The hub joins a robot's forearm to its roll gear and runs in one crossed-roller bearing. Datum is the gear's output face; heights run forward, angles from the gear's first screw.

- Gear: 32 mm recess, eight M5 on a 40 mm circle from 0°, 4 mm dowel at radius 20, 22.5°.
- Bearing: 50 mm bore, 13 wide, standing on the output face. Its inner ring must be clamped.
- Lip seal for a 60 mm shaft, from 17 to 24 mm.
- Forearm flange at 40 mm: 56 mm spigot 2.5 long, eight M5 on 82 mm from 22.5°, 6 mm dowel at radius 41, 90°.
- Zero pin, 5 mm, radial at 180°, height 34.5.
- Cable sleeve, 18 mm, glued in the centre.

Peak loads are 74 N m of torque and 470 N m of tilt. Still parts end at 24 mm, but for the heads of twelve M4 screws on an 88 mm circle, which end at 28 mm. We make 300 a year.

Everything sits on one axis, so the hub is turned from C45. Spigot, bearing seat and seal track are then ground in one holding, which keeps gear, bearing and seal concentric.

The steps are 31.99, 50.01 and 60 mm, then a 96 mm flange 11 mm thick, 5 mm clear of the still parts and 1 mm clear of their screw heads. The 50 mm seat starts 0.2 mm above the gear's face. The hub therefore never touches that face, and its screws clamp the bearing's inner ring.

The eight gear screws sink into 9.5 mm counterbores that stop at 17 mm, inside the 60 mm step. In the 50 mm step only 0.25 mm of wall would remain beside them. At 9 N m, about 9 kN each, they hold 8 × 9,000 × 0.15 × 0.025 = 270 N m by friction at the inner ring, against 74.

The sleeve's bore is 18.1 mm, which leaves room for glue. The forearm's M5 threads go right through the flange.

CAD program (build123d, mm):

```python
"""Roll hub."""

import math
from typing import NamedTuple
from build123d import *

Z = (0, 0, 1)
NX = (-1, 0, 0)
NZ = (0, 0, -1)
UP = (Align.CENTER, Align.CENTER, Align.MIN)
PITCH = {3: 0.5, 4: 0.7, 5: 0.8, 6: 1, 8: 1.25, 10: 1, 14: 1, 16: 2, 32: 1.5}  # M10, M14 and M32 are fine threads
CLEAR = {3: 3.4, 4: 4.5, 5: 5.5, 6: 6.6, 8: 9, 16: 18}
LEAD = 0.6  # lead-in of seats and spigots
PRESS = 0.02
SNUG, SNUG_LEAD = 0.01, 0.3  # play and lead-in of the ground spigot in the gear's recess
DOWEL_D, DOWEL_IN, SMALL_DOWEL_D, SMALL_DOWEL_IN = 6, 8, 4, 5  # dowels that clock the links, and their depth on either side


class Holes(NamedTuple):
    """A pattern of like holes. They start at the points and run against out; sunk: diameter and height of the room for a head."""
    at: list
    out: tuple
    d: float
    depth: float
    kind: str = "plain"  # plain, tapped or reamed
    through: bool = True
    sunk: tuple = ()


def tapped(at, out, m, depth, through=False, sunk=()):
    return Holes(at, out, m, depth, "tapped", through, sunk)


def clear(at, out, m, depth, sunk=()):
    return Holes(at, out, CLEAR[m], depth, sunk=sunk)


def reamed(at, out, d, depth, through=False):
    return Holes(at, out, d, depth, "reamed", through)


def dowelled(at, out, small=False):
    """Press seat of a clocking dowel."""
    return reamed(at, out, (SMALL_DOWEL_D if small else DOWEL_D) - PRESS, SMALL_DOWEL_IN if small else DOWEL_IN)


def polar(r, angle, centre=(0, 0)):
    return centre[0] + r * math.cos(math.radians(angle)), centre[1] + r * math.sin(math.radians(angle))


def circle(pcd, n, start=0, centre=(0, 0), skip=()):
    return [polar(pcd / 2, start + 360 * k / n, centre) for k in range(n) if k not in skip]


def on_z(z, places):
    return [(u, v, z) for u, v in places]


class Wave(NamedTuple):
    """Strain-wave reducer, measured from the back of its flange."""
    od: float
    flange: float
    pcd: float
    count: int
    screw: int
    body: float
    back: float
    front: float
    face: float
    out: float
    out_holes: list
    out_screw: int
    dowel: tuple
    recess: float
    shaft: float
    shaft_end: float
    ratio: int


ROLL_GEAR = Wave(97, 5, 88, 12, 4, 74, 25.5, 8.5, 10, 58, circle(40, 8), 5, polar(20, 22.5), 32, 25, 31.5, 80)
BAR_PIN = 5
ROLL_BEARING_D = 50  # bore
ROLL_BEARING_OD = 80  # outer diameter
ROLL_BEARING_B = 13  # width
ROLL_BEARING, ROLL_SEAL = (ROLL_BEARING_D, ROLL_BEARING_OD, ROLL_BEARING_B), (60, 72, 7)
NIP = 0.2  # housing and hub are so much shorter than the bearing, which may be 0.12 narrow: the screws clamp both of its rings
HUB_NECK = 29
HUB_D = 96
HUB_L = 40
HUB_T = 11
HUB_SEAT = 17
HUB_SPIGOT = 2.5
SLEEVE_D = 18
GLUE = 0.1
SPIGOT_D, SPIGOT_H = 56, 2.5
NECK_SPOTS = circle(82, 8, 22.5)
HUB_DOWEL = (0, 41)


def drill(*patterns):
    """Cuts the holes in the part that is being built; a blind thread or reamed seat has its drilled hole under it."""
    for holes in patterns:
        with Locations(*[Plane(p, z_dir=holes.out) for p in holes.at]):
            Hole(holes.d / 2, holes.depth + 0.01 * holes.through)
            if holes.kind == "tapped" and not holes.through:
                Hole((holes.d - PITCH[holes.d]) / 2, holes.depth + 2 * PITCH[holes.d])
            if holes.kind == "reamed" and not holes.through:
                Hole(round(holes.d - 0.2, 1) / 2, holes.depth + 1)
            if holes.sunk:
                Cylinder(holes.sunk[0] / 2, holes.sunk[1], align=UP, mode=Mode.SUBTRACT)


def outline(points, radius=0, plane=Plane.XY):
    with BuildSketch(plane) as shape:
        with BuildLine():
            Polyline(*points, close=True)
        make_face()
        if radius:
            fillet(shape.vertices(), radius)
    return shape.sketch


def turn(points, at=(0, 0, 0), axis=Z, mode=Mode.ADD):
    """Revolves a half section of radii and heights about the axis."""
    plane = Plane(at, z_dir=axis)
    revolve(outline(points, plane=Plane(at, x_dir=plane.x_dir, z_dir=-plane.y_dir)), Axis(at, axis), mode=mode)


def turned(outside, bore=()):
    """Revolves the outside, less the bore; both run from the bottom to the top."""
    turn([*outside, *(bore[::-1] if bore else [(0, outside[-1][1]), (0, outside[0][1])])])


def shaft_ends(d, z0, z1, low=LEAD, high=LEAD):
    """A stretch of outside with a chamfer at either end."""
    return [*([(d / 2 - low, z0)] if low else []), (d / 2, z0 + low), (d / 2, z1 - high), *([(d / 2 - high, z1)] if high else [])]


def bore_ends(d, z0, z1, low=LEAD, high=LEAD):
    return [*([(d / 2 + low, z0)] if low else []), (d / 2, z0 + low), (d / 2, z1 - high), *([(d / 2 + high, z1)] if high else [])]


HUB_ROUNDS = [(ROLL_GEAR.recess - SNUG, -HUB_SPIGOT, NIP, SNUG_LEAD), (ROLL_BEARING[0] + PRESS / 2, NIP, ROLL_BEARING[2], LEAD), (ROLL_SEAL[0], ROLL_BEARING[2], HUB_NECK, 1)]  # diameter, from, to, lead-in


def hub_section(grind=0):
    """Spigot, bearing seat (k5) and seal track are ground in one holding; grind: the stock that turning leaves on them."""
    return ([*[p for d, low, high, lead in HUB_ROUNDS for p in shaft_ends(d + 2 * grind, low, high, lead + grind, 0)], *shaft_ends(HUB_D, HUB_NECK, HUB_L)],
            [*bore_ends(SLEEVE_D + GLUE, -HUB_SPIGOT, HUB_L - SPIGOT_H - 6, LEAD, 0), *bore_ends(SLEEVE_D + 8, HUB_L - SPIGOT_H - 6, HUB_L - SPIGOT_H - 0.5, 0, 0), *bore_ends(SPIGOT_D, HUB_L - SPIGOT_H - 0.5, HUB_L, 0)])


HUB_HOLES = {"reducer screws": clear(on_z(HUB_SEAT, ROLL_GEAR.out_holes), Z, ROLL_GEAR.out_screw, HUB_SEAT, (9.5, HUB_L - HUB_SEAT)),
             "tube screws": tapped(on_z(HUB_L, NECK_SPOTS), Z, 5, HUB_T, True),
             "tube dowel": dowelled(on_z(HUB_L, [HUB_DOWEL]), Z),
             "reducer dowel": dowelled(on_z(NIP, [ROLL_GEAR.dowel]), NZ, True),
             "zero": reamed([(-HUB_D / 2, 0, HUB_L - HUB_T / 2)], NX, BAR_PIN, 6)}

with BuildPart() as hub:
    turned(*hub_section())
    drill(*HUB_HOLES.values())

result = hub.part
```
